Please design the hand lever of a quarter-turn valve. Heights are from the body's flat, radii from the stem's axis.

- A steel core is moulded in: 16.5 mm round from height 6.7 to 9.7, then a 17 mm hexagon to 26.7. Above it go a 15 mm washer, an M5 head and a push-in cover, flush at 40, with a 19 × 1.5 lip and a 16 shank.
- A latch trigger rocks 8 degrees on a 3 × 30 spring pin at height 32, radius 19. Its 5 mm web needs side guidance: the latch pushes it sideways with 790 N at height 4.4, radius 20. Its back must stop at height 27.9, radius 67.
- A 12 mm coil spring, 9.2 inside, bears at height 39, radius 45.
- A fixed toothed plate ends at height 6.5.

The hand pulls 171 N at radius 111. Stay within radius 180 and height 70. Wet, warm service; 10,000 a year.

So many ribs, pegs and seats in one piece call for injection moulding. I use PA6 with 30% glass, moulded over the steel core. It is a channel with 3 mm walls, open towards the body, so all but the pivot hole draws along the stem. Two side pins form that hole. The outside has 4 degrees of draft and the ribs 0.6.

A 24 mm boss holds the core, and spokes and ties join it to the walls. The core's hexagon presses on the nylon at about 23 MPa under the hand's 19 N m.

Two cheeks, 3 mm thick, guide the trigger with 0.25 mm of play in all. The latch's side load bends them, so they have 1.5 mm radii where they stand on the boss, ties to the walls and struts at 40 degrees. By estimate they are still near the nylon's limit and need a test.

A cross rib stops the squeeze, and a cross-shaped peg locates the spring. The handle ends at about radius 161. A ramp beside the cover lets a blade lift it.

The part in FreeCAD (millimetres):

```python
"""Handle. X is the height from the body's flat; Z runs out along the lever from the stem's axis."""

from math import atan2, cos, degrees, radians, sin, tan
import FreeCAD as App
import Part
from FreeCAD import Vector

PLATE_X = 1.5
PLATE_T = 5
PLATE_FLOAT = 0.2
INSERT_HEX = 17
INSERT_L = 20
NOSE_D = 16.5
NOSE_L = 3
HANDLE_X, HANDLE_BACK = 7.5, 40
FORM_H, FORM_L = 55, 170  # extent of the handle's form before it is trimmed
HUB_R, HUB_ARC, WAIST, TIP_HALF = 21.5, 210, (14, 48), 10.5  # plan at the hub's face; the waist as (half width, z)
RIM_LINE = [(HANDLE_X, 15), (9.5, 27), (15, 42), (23.5, 67), (30, 89), (35.5, 119), (38.5, 142), (39.5, FORM_L)]
BACK_LINE = [(HANDLE_BACK, 10), (42.5, 42), (46.5, 79), (50.5, 115), (53, 146), (52.5, 156)]
HANDLE_DRAFT, BACK_FILLET, RIM_FILLET = 4, 5, 1
WALL, END_WALL = 3, 4.3
RIB_T, RIB_X, RIB_DRAFT = 2, 9.5, 0.6
BRACES = [(37, 95), (43, 125)]  # cross ribs in the channel
CHEEK_X, CHEEK_Z, CHEEK_TOP = 9, 24.5, (16, 33)
CHEEK_T, CHEEK_ROOT, CHEEK_PLAY, TIES_Z = 3, 1.5, 0.25, (8, 22.5)
STRUT_Z, STRUT_ANGLE = 19, 40  # a strut backs each cheek where the latch presses the trigger on it
BOSS_D, WELL_D = 24, 16
PRY_W, PRY_DEPTH, PRY_R = 5, 3, 13  # ramp that leads a blade under the cover's lip
PIVOT_X, PIVOT_Z, PIN_D = 32, 19, 3
WEB_T = 5
WEB_X = 7
GRIP = [(52, 14.5, 18, 23), (66, 11.5, 15.5, 21.3), (93, 5.5, 10.8, 15.6), (121, 2, 7, 11.7), (148, 0.5, 5.2, 10.7)]  # z, x of crest, shoulder and back
SQUEEZE = 8  # degrees; lifts the pawl 1.3 clear of the teeth
SPRING_OD = 12
SPRING_X, SPRING_Z, SPRING_L, PEG_D, PEG_L = 23, 45, 16, 8, 3
COVER_D = 19
COVER_T = 1.5
INSERT_X = PLATE_X + PLATE_T + PLATE_FLOAT
WELL_X = INSERT_X + INSERT_L


def spline(points, start, end):
    """A smooth edge through the points, with its directions at both ends."""
    curve = Part.BSplineCurve()
    curve.interpolate(Points=points, InitialTangent=start, FinalTangent=end)
    return curve.toShape()


def extrude_both(edges, depth):
    """A closed outline in the XZ plane, extruded to both sides of it."""
    face = Part.Face(Part.Wire(edges))
    half = face.extrude(Vector(0, -depth, 0))
    return half.fuse(face.extrude(Vector(0, depth, 0))).removeSplitter()


def extrude_flat(points, depth):
    """A polygon of (x, z) points, extruded to both sides of the XZ plane."""
    outline = Part.makePolygon([Vector(x, -depth, z) for x, z in points + points[:1]])
    return Part.Face(outline).extrude(Vector(0, 2 * depth, 0))


def drafted_rect(origin, width, height, depth, angle=0):
    """A rib that thickens with its draft."""
    more = 2 * depth * tan(radians(RIB_DRAFT))
    sections = []
    for x, wider in ((0, 0), (depth, more)):
        y, z = (width + wider) / 2, (height + wider) / 2
        corners = [Vector(x, -y, -z), Vector(x, y, -z), Vector(x, y, z), Vector(x, -y, z)]
        sections.append(Part.makePolygon(corners + corners[:1]))
    rib = Part.makeLoft(sections, True, True)
    rib.Placement = App.Placement(origin, App.Rotation(Vector(1, 0, 0), angle))
    return rib


def drafted_disc(x, radius, depth, draft):
    """A round that widens along X with its draft."""
    wide = radius + depth * tan(radians(draft))
    disc = Part.makeCone(radius, wide, depth)
    disc.Placement = App.Placement(Vector(x, 0, 0), App.Rotation(Vector(0, 1, 0), 90))
    return disc


def insert_outside():
    """The hexagon keys the insert against turning in the handle, its two ends against sliding."""
    nose = Part.makeCylinder(NOSE_D / 2, NOSE_L, Vector(INSERT_X, 0, 0), Vector(1, 0, 0))
    r = INSERT_HEX / 2 / cos(radians(30))
    corners = [
        Vector(INSERT_X + NOSE_L, r * cos(radians(t)), r * sin(radians(t)))
        for t in range(0, 360, 60)
    ]
    key = Part.Face(Part.makePolygon(corners + corners[:1])).extrude(Vector(INSERT_L - NOSE_L, 0, 0))
    return nose.fuse(key)


def rim_line():
    """The edge of the handle's open side."""
    points = [Vector(x, 0, z) for x, z in RIM_LINE]
    return [
        Part.makeLine(Vector(HANDLE_X, 0, -2 * HUB_R), points[0]),
        spline(points, Vector(0, 0, 1), Vector(0, 0, 1)),
    ]


def handle_form(inset=0.0):
    """The handle's outside, drawn on past its rim; with an inset, the room in it."""
    hub, waist, tip = HUB_R - inset, WAIST[0] - inset, TIP_HALF - inset
    last = BACK_LINE[-1][1] - inset * (END_WALL - WALL) / WALL
    a = radians(HUB_ARC / 2 - 90)
    arm_l = FORM_L - 1 - WAIST[1]
    sections = []
    for x in (0, FORM_H):
        less = (x - HANDLE_X) * tan(radians(HANDLE_DRAFT))
        r = hub - less
        hub_left, hub_right = Vector(x, -r * cos(a), r * sin(a)), Vector(x, r * cos(a), r * sin(a))
        waist_left, waist_right = Vector(x, less - waist, WAIST[1]), Vector(x, waist - less, WAIST[1])
        arm = Part.makePolygon([
            waist_right,
            Vector(x, tip - less, FORM_L - 1),
            Vector(x, less - tip, FORM_L - 1),
            waist_left,
        ])
        sections.append(Part.Wire([
            Part.Arc(hub_left, Vector(x, 0, -r), hub_right).toShape(),
            spline([hub_right, waist_right], Vector(0, -sin(a), cos(a)), Vector(0, tip - waist, arm_l)),
            *arm.Edges,
            spline([waist_left, hub_left], Vector(0, tip - waist, -arm_l), Vector(0, -sin(a), -cos(a))),
        ]))

    back = [Vector(x - inset, 0, min(z, last)) for x, z in BACK_LINE]
    corner_r, turn, heading = BACK_FILLET + 0.5 - inset, 82, degrees(atan2(1, -0.1))
    middle, end = [
        Vector(
            back[-1].x + corner_r * (sin(radians(heading + t)) - sin(radians(heading))),
            0,
            back[-1].z - corner_r * (cos(radians(heading + t)) - cos(radians(heading))),
        )
        for t in (turn / 2, turn)
    ]
    away = radians(heading + turn)
    front = end + Vector(cos(away), 0, sin(away)) * (HANDLE_BACK + 5)
    rest = Part.makePolygon([
        end,
        front,
        Vector(front.x, 0, -2 * HUB_R),
        Vector(HANDLE_BACK - inset, 0, -2 * HUB_R),
        back[0],
    ])
    side = extrude_both(
        [
            spline(back, Vector(0, 0, 1), Vector(-0.1, 0, 1)),
            Part.Arc(back[-1], middle, end).toShape(),
            *rest.Edges,
        ],
        2 * HUB_R,
    )
    form = Part.makeLoft(sections, True, True).common(side)
    corners = [e for e in form.Edges if e.CenterOfMass.x > HANDLE_X and is_corner(form, e)]
    return form.makeFillet(BACK_FILLET - inset, corners)


def is_corner(solid, edge):
    middle = edge.valueAt((edge.FirstParameter + edge.LastParameter) / 2)
    normals = [f.normalAt(*f.Surface.parameter(middle)) for f in solid.ancestorsOfType(edge, Part.Face)]
    return len(normals) == 2 and degrees(normals[0].getAngle(normals[1])) > 20


def handle_outside():
    rim = rim_line()
    rest = Part.makePolygon([
        Vector(RIM_LINE[-1][0], 0, RIM_LINE[-1][1]),
        Vector(-5, 0, RIM_LINE[-1][1]),
        Vector(-5, 0, -2 * HUB_R),
        Vector(HANDLE_X, 0, -2 * HUB_R),
    ])
    front = extrude_both(rim + rest.Edges, 2 * HUB_R)
    outside = handle_form().cut(front)
    return outside.makeFillet(RIM_FILLET, [e for e in outside.Edges if is_corner(outside, e)])


def squeezed(x, z):
    """Where a point of the trigger stands when it is pulled right in."""
    dx, dz, a = x - PIVOT_X, z - PIVOT_Z, radians(SQUEEZE)
    return PIVOT_X + dx * cos(a) + dz * sin(a), PIVOT_Z - dx * sin(a) + dz * cos(a)


def web_half(x):
    """The trigger's web thins toward its eye, to follow the draft of the cheeks."""
    return WEB_T / 2 - (x - WEB_X) * tan(radians(RIB_DRAFT))


def handle_ribs():
    """All that stands on the channel's floor."""
    stop_x, stop_z = squeezed(GRIP[1][3], GRIP[1][0])
    cheek_y, seat_x = web_half(CHEEK_X) + (CHEEK_PLAY + CHEEK_T) / 2, SPRING_X + SPRING_L
    cheek_foot = BOSS_D / 2 - RIB_T
    ribs = [  # x of the top, y and z of the middle, width, height
        (RIB_X, 0, 0, 2 * HUB_R, RIB_T), (RIB_X, 0, -HUB_R / 2, RIB_T, HUB_R),  # spokes of the hub
        *[(CHEEK_X, s * cheek_y, (CHEEK_TOP[1] + cheek_foot) / 2, CHEEK_T, CHEEK_TOP[1] - cheek_foot) for s in (-1, 1)],  # cheeks that guide the trigger
        *[(RIB_X + 0.5, s * (cheek_y + HUB_R / 2), z, HUB_R, RIB_T) for s in (-1, 1) for z in TIES_Z],  # ties from boss and cheeks to the walls
        (seat_x, 0, SPRING_Z, SPRING_OD + 1, RIB_T), (seat_x, 0, SPRING_Z, RIB_T, SPRING_OD + 1),  # spring seat
        (seat_x - PEG_L, 0, SPRING_Z, PEG_D, RIB_T - 0.5), (seat_x - PEG_L, 0, SPRING_Z, RIB_T - 0.5, PEG_D),  # spring peg
        (stop_x, 0, stop_z + RIB_T / 2, 2 * HUB_R, RIB_T),  # stop of the squeeze
        *[(x, 0, z, 2 * HUB_R, RIB_T) for x, z in BRACES]]
    solids = [drafted_rect(Vector(x, y, z), width, height, FORM_H - x) for x, y, z, width, height in ribs]

    # struts from the cheeks down to the lower ties
    strut_y = cheek_y + HUB_R / 2 * cos(radians(STRUT_ANGLE))
    strut_z = STRUT_Z - HUB_R / 2 * sin(radians(STRUT_ANGLE))
    for s in (1, -1):
        origin = Vector(RIB_X + 0.5, s * strut_y, strut_z)
        solids.append(drafted_rect(origin, HUB_R, RIB_T, HANDLE_BACK - RIB_X, -s * STRUT_ANGLE))
    inside = solids[0].multiFuse(solids[1:]).removeSplitter()

    # the cheeks rise behind the trigger's throat
    throat = extrude_flat(
        [(CHEEK_X, CHEEK_Z), (CHEEK_TOP[0] + 0.5, CHEEK_TOP[1] + 1), (CHEEK_X, CHEEK_TOP[1] + 1)], HUB_R
    )
    boss = drafted_disc(HANDLE_X, BOSS_D / 2, HANDLE_BACK - HANDLE_X, RIB_DRAFT)
    inside = inside.cut(throat).fuse(boss).removeSplitter()

    slot = App.BoundBox(0, -WEB_T / 2, cheek_foot, FORM_H, WEB_T / 2, BOSS_D / 2 + 1)
    roots = sorted((e for e in inside.Edges if slot.isInside(e.CenterOfMass)), key=lambda e: e.Length)[-2:]
    inside = inside.makeFillet(CHEEK_ROOT, roots)  # where the cheeks stand on the boss
    return inside.common(handle_form(WALL / 2))


def handle_well():
    """Room for the washer, the screw's head and the cover, with a ramp to prise that out."""
    well = drafted_disc(WELL_X, WELL_D / 2, HANDLE_BACK - WELL_X, RIB_DRAFT)
    cover = drafted_disc(HANDLE_BACK - COVER_T, COVER_D / 2 + 0.2, COVER_T, HANDLE_DRAFT)
    ramp = extrude_flat(
        [(HANDLE_BACK, 0), (HANDLE_BACK - PRY_DEPTH, 0), (HANDLE_BACK - PRY_DEPTH, -WELL_D / 2), (HANDLE_BACK, -PRY_R)],
        PRY_W / 2,
    )
    return well.multiFuse([cover, ramp])


pivot = Part.makeCylinder(PIN_D / 2, 2 * HUB_R, Vector(PIVOT_X, -HUB_R, PIVOT_Z), Vector(0, 1, 0))

result = (
    handle_outside()
    .cut(handle_form(WALL))
    .fuse(handle_ribs())
    .cut(insert_outside())
    .cut(handle_well())
    .cut(pivot)
)
Part.show(result)
```
